Fourteen magnets of alternating polarity turn round the fixed core of a small gimbal motor. One part must hold them and lead their flux from each to its neighbours. Measure from its lower end, in mm.

- End cap: a 26.04 spigot reaches 3.8 into the part, its last 0.8 notched to take the magnets' ends; the cap's rim is 27.8 across and should run flush.
- Magnets: outer radius 12.98, 4 wide, 8 long, bonded in, from 3 to 11. Mean flux density at their faces is about 0.8 T.
- Fixed base: its rim faces the upper end at 11.5; 0.5 must stay open.
- Torque carried: 0.048 N m.
- Dry air, case up to about 80 °C; the outside is visible and handled, and should be black.
- Quantity: 20,000 a year.

Flux decides the material: aluminium would leave the magnets without a return path, so this is S355 steel. It is turned from tube, inside and outside in one chucking, which keeps the thin wall even.

The bore is 26.0 mm: 0.04 mm tight on the spigot, with 0.02 mm for glue behind the magnets. Flush with the cap at 27.8 mm, the wall is 0.9 mm. Each magnet sends 0.8 T × 32 mm² = 26 µWb, half to either side. Over the magnets' 8 mm alone, 13 µWb in 7.2 mm² is 1.8 T, near saturation. The full 11 mm length shares it and brings the mean down to 1.3 T.

A 0.3 mm chamfer at the lower bore leads the spigot in. The outside is coated black, and the bore stays bare for the press fit and the bond.

CAD program (FreeCAD, mm):

```python
"""Rotor ring. Steel return path for the magnets."""

import FreeCAD as App
import Part
from FreeCAD import Vector

BODY_D = 27.8
RING_H = 11.0
EDGE, SMALL_EDGE = 0.3, 0.15  # chamfers and lead-ins
RING_BORE = 26.0


def rims(part, *circles):
    """The round edges about z that have these (diameter, height)."""
    return [edge for edge in part.Edges if isinstance(edge.Curve, Part.Circle) for d, z in circles
            if abs(2 * edge.Curve.Radius - d) < 1e-4 and (edge.Curve.Center - Vector(0, 0, z)).Length < 1e-4]


ring = Part.makeCylinder(BODY_D / 2, RING_H).cut(Part.makeCylinder(RING_BORE / 2, RING_H))
ring = ring.makeChamfer(EDGE, rims(ring, (RING_BORE, 0)))
ring = ring.makeChamfer(SMALL_EDGE, rims(ring, (BODY_D, RING_H)))

result = ring
Part.show(result)
```
